This is the stiff insert of a crescent tail fin, on a robotic fish whose tail is cast in very soft silicone.

Positions: X from the fish's nose, height from the centre line, the same above and below.

- Fin outline: X 224 to 249 at the root, 239.8 to 255.7 at height 27, 248.6 to 259.2 at height 38; tip at 44.5.
- Fin thickness: 5.8 at the root, 4 at height 27, 2.9 at height 38. Faces may stand 0.3 mm proud.
- The fin's edges are to be soft rubber. Rubber thinner than 0.5 mm cannot be cast.
- The tail's stalk is about 10 mm thick at X 226 and runs out into the fin by X 241. The insert may reach forward into it as far as X 219.
- The fin sweeps from side to side at 3.5 Hz under about 1 N of water force.
- The rubber does not bond to the insert.
- Fresh water. Make five a year.

Since rubber will not stick here, every hold has to be a shape that it flows through. A film over the faces would be too thin to cast, so the core's faces are the fin's faces and only the rim is rubber, about 1.5 to 3 mm wide.

Six ducts of 2.4 × 1 mm cross each lobe at a pitch of 6. The rubber in them ties the leading rim to the trailing one. The core's edges are grooved, which keeps the rim from slipping sideways.

At the root both faces are recessed to a web 2 mm thick, and the stalk runs out in there. A 2.4 mm neck leads on into an 8 mm hole at X 244, which fills and vents that way and locks the two sides together. A tongue with a 2 mm hole reaches forward to X 221, inside the stalk. A band across the root stands about 0.2 mm proud or less all over, within the limit of 0.3 mm. Its sections are 0.2 mm longer than the fin's at each end; 1 mm longer would bring it to nearly 0.4 mm proud at the core's leading edge and about 0.35 at the trailing one. At height 6 and X 228, by the leading edge, the fin's face lies 1.96 mm from the middle plane and the band's 2.16, a step of 0.2 mm; at X 248, by the trailing edge, they lie at 1.00 and 1.13, a step of 0.13 mm.

It is ABS, printed solid on its side, so the layers run along the span, in line with the bending.

CAD program (CadQuery, mm):

```python
"""Tail fin core."""

import math
import cadquery as cq

TAIL_FIN = [  # height, leading edge, trailing edge, thickness
    (0, 224, 249, 5.8), (6, 225.6, 249.4, 5.6), (13, 230, 251.2, 5.1), (27, 239.8, 255.7, 4), (38, 248.6, 259.2, 2.9),
    (42.3, 253.5, 260, 2.3), (44, 256.5, 259.7, 1.7), (44.5, 257.9, 259.2, 1.1)]
CORE_LEAD = [(227.8, 4.5), (232.7, 12.7), (242.2, 26.6), (250.7, 37.4), (257.6, 42.5)]
CORE_TRAIL = [(257.9, 41.6), (255.7, 33), (252.4, 23), (248.9, 12), (247, 0)]
CORE_KEY_X, CORE_KEY_D, CORE_NECK = 244, 8, 2.4
CORE_POINT = [(220, 6.5), (228.5, 5.8), (233, 3.4), (237, CORE_NECK / 2), (CORE_KEY_X, CORE_NECK / 2)]
CORE_WEB, CORE_GROOVE = 2, 0.4  # left in the recess; slope of the groove's flanks
CORE_BAND, CORE_BAND_STEP = 12.3, 0.2  # half height of the thicker band across the root
TIE_Z, TIE_PITCH, TIES, TIE_H, TIE_T = 8, 6, 6, 2.4, 1  # ducts through each lobe: the rubber in them ties the leading rim to the trailing one
TONGUE_X, TONGUE_H, TONGUE_HOLE = 221, 5, 2  # root of the core, buried in the stalk
STALK_X = 219  # the fin trails about this station
HOOD_W = 48
SIDES = (-1, 1)


def resampled(rows, count):
    """Rows at even steps along a smooth curve that never overshoots the given ones."""
    steps = [math.dist(a[:2], b[:2]) for a, b in zip(rows, rows[1:])]
    rates = [[(v - u) / h for u, v in zip(a, b)] for a, b, h in zip(rows, rows[1:], steps)]
    slopes = [rates[0], *([2 * p * q / (p + q) if p * q > 0 else 0 for p, q in zip(a, b)] for a, b in zip(rates, rates[1:])), rates[-1]]
    out = []
    for i in range(count):
        s, k = i * sum(steps) / (count - 1), 0
        while k < len(steps) - 1 and s > steps[k]:
            s, k = s - steps[k], k + 1
        t, h = s / steps[k], steps[k]
        out.append([(1 + 2 * t) * (1 - t) ** 2 * a + t * (1 - t) ** 2 * h * p + t * t * (3 - 2 * t) * b + t * t * (t - 1) * h * q
                    for a, b, p, q in zip(rows[k], rows[k + 1], slopes[k], slopes[k + 1])])
    return out


def oval(point, count=16):
    """A closed section through point(cos, sin)."""
    turns = [math.tau * (k + 1.5) / count for k in range(count)]
    points = [cq.Vector(*point(math.cos(t), math.sin(t))) for t in turns]
    return cq.Wire.assembleEdges([cq.Edge.makeSpline(points, periodic=True, parameters=list(range(count + 1)))])


def foil(z, lead, trail, thick):
    """A symmetric foil section at height z, fullest ahead of its middle."""
    return oval(lambda c, s: ((lead + trail) / 2 + (trail - lead) / 2 * c, thick / 2 * s * (1 - 0.25 * c) / 1.03, z))


def mirrored_loft(half):
    """A loft through the foil sections of the upper half and their mirror images."""
    sections = [foil(-z, *rest) for z, *rest in half[:0:-1]] + [foil(*row) for row in half]
    return cq.Workplane(obj=cq.Solid.makeLoft(sections))


def tail_foil():
    return mirrored_loft(resampled(TAIL_FIN, 14))


def core_blank():
    """The core's outline, right through the fin. The rubber's film over its faces is too thin to mould, so ties hold the rim"""
    mirrored = lambda points: [(x, -z) for x, z in points[::-1]]
    thick = TAIL_FIN[0][3]
    outlines = []
    for y in (-thick, 0, thick):  # its edges are grooved, to hold the rim
        lead, trail = ([(x + way * CORE_GROOVE * abs(y), z) for x, z in edge] for way, edge in ((-1, CORE_LEAD), (1, CORE_TRAIL)))
        outlines.append(
            cq.Workplane("XZ").workplane(offset=y)
            .moveTo(*lead[0])
            .spline(lead[1:], includeCurrent=True)
            .lineTo(*trail[0])
            .spline(trail[1:] + mirrored(trail)[1:], includeCurrent=True)
            .lineTo(*mirrored(lead)[0])
            .spline(mirrored(lead)[1:], includeCurrent=True)
            .close()
            .val()
        )
    part = cq.Workplane(obj=cq.Solid.makeLoft(outlines, True))

    # the rubber runs through here and ties the rim on
    part = part.cut(cq.Workplane("XZ").moveTo(CORE_KEY_X, 0).circle(CORE_KEY_D / 2).extrude(2 * thick, both=True))
    for side in SIDES:
        part = part.cut(
            cq.Workplane("XZ").workplane(offset=side * CORE_WEB / 2)
            .polyline(mirrored(CORE_POINT)[::-1] + CORE_POINT[::-1])
            .close()
            .extrude(side * thick)
        )
    ties = (
        cq.Workplane("YZ").workplane(offset=STALK_X)
        .pushPoints([(0, side * (TIE_Z + k * TIE_PITCH)) for side in SIDES for k in range(TIES)])
        .slot2D(TIE_H, TIE_T, 90)
        .extrude(2 * (CORE_TRAIL[0][0] - STALK_X))
    )
    return part.cut(ties)


def core_tongue():
    return (
        cq.Workplane("XZ")
        .moveTo(TONGUE_X + TONGUE_H, 0)
        .slot2D(2 * TONGUE_H, TONGUE_H)
        .moveTo(TONGUE_X + TONGUE_H / 2, 0)
        .circle(TONGUE_HOLE / 2)
        .extrude(CORE_WEB / 2, both=True)
    )


def core_band():
    """The thicker band across the root."""
    half = [(z, lead - CORE_BAND_STEP, trail + CORE_BAND_STEP, thick + 2 * CORE_BAND_STEP) for z, lead, trail, thick in resampled(TAIL_FIN[:3], 4)]
    slab = cq.Workplane("XY", origin=(STALK_X, 0, 0)).box(
        CORE_TRAIL[0][0] - STALK_X, HOOD_W, 2 * CORE_BAND, centered=(False, True, True))
    return mirrored_loft(half).intersect(slab)


def make_tail_fin_core():
    return tail_foil().union(core_band()).intersect(core_blank()).union(core_tongue())


result = make_tail_fin_core()
```
